A soldering robot's fixture plate holds circuit boards of many sizes. Movable blocks stand against their edges and are locked by hand with a key.

- The plate is 12 mm thick, with slots 6.6 mm wide. M6 nuts, 5.2 mm high, slide in tracks below; their bearing face is 6.5 mm under the plate's top.
- Nothing may stick out under the plate, as part of it lies on a table.
- With the nut in one place, the block must still shift by at least 30 mm.
- The plate accelerates at up to 8.5 m/s² with 11 kg of work, so one block may take 95 N along the plate. It may slip if the plate runs into its end stops.
- The soldering head passes above: stay under 25 mm high, with nothing proud of the top.
- Flux and solder splashes fall on it.
- 800 a year.

The block has to resist 95 N by friction, yet move freely when loosened. One M6 screw does both: at 3 N m it pulls about 3/(0.2 × 0.006) = 2500 N, which holds some 375 N at a friction of 0.15.

It is milled from 6061 aluminium, 25 × 75 × 18 mm, with a flat underside and straight sides and ends to meet the board. A slot 6.6 mm wide and 44.6 mm long gives 38 mm of shift.

Above it, a wider slot of 14 × 52 mm, 9.5 mm deep, sinks the 6 mm screw head 3.5 mm under the top. That leaves 8.5 mm of metal under the head. An M6 × 20 screw then ends 11.5 mm below the plate's top: nearly through the nut, but still inside the 12 mm plate. The walls beside the wide slot are 5.5 mm, and the ends 11.5 mm. All cuts are open from above or below, for a plain end mill.

The part in CadQuery (millimetres):

```python
"""Clamp block."""

import cadquery as cq

SLOT_WIDTH = 6.6
CLAMP_SIZE, CLAMP_SLOT, CLAMP_SINK = (25, 75, 18), (14, 52), 9.5

result = (
    cq.Workplane("XY")
    .box(*CLAMP_SIZE, centered=(True, True, False))
    .faces(">Z")
    .workplane()
    .slot2D(CLAMP_SLOT[1], CLAMP_SLOT[0], 90)
    .cutBlind(-CLAMP_SINK)
    .faces(">Z")
    .workplane()
    .slot2D(CLAMP_SLOT[1] - CLAMP_SLOT[0] + SLOT_WIDTH, SLOT_WIDTH, 90)
    .cutThruAll()
)
```
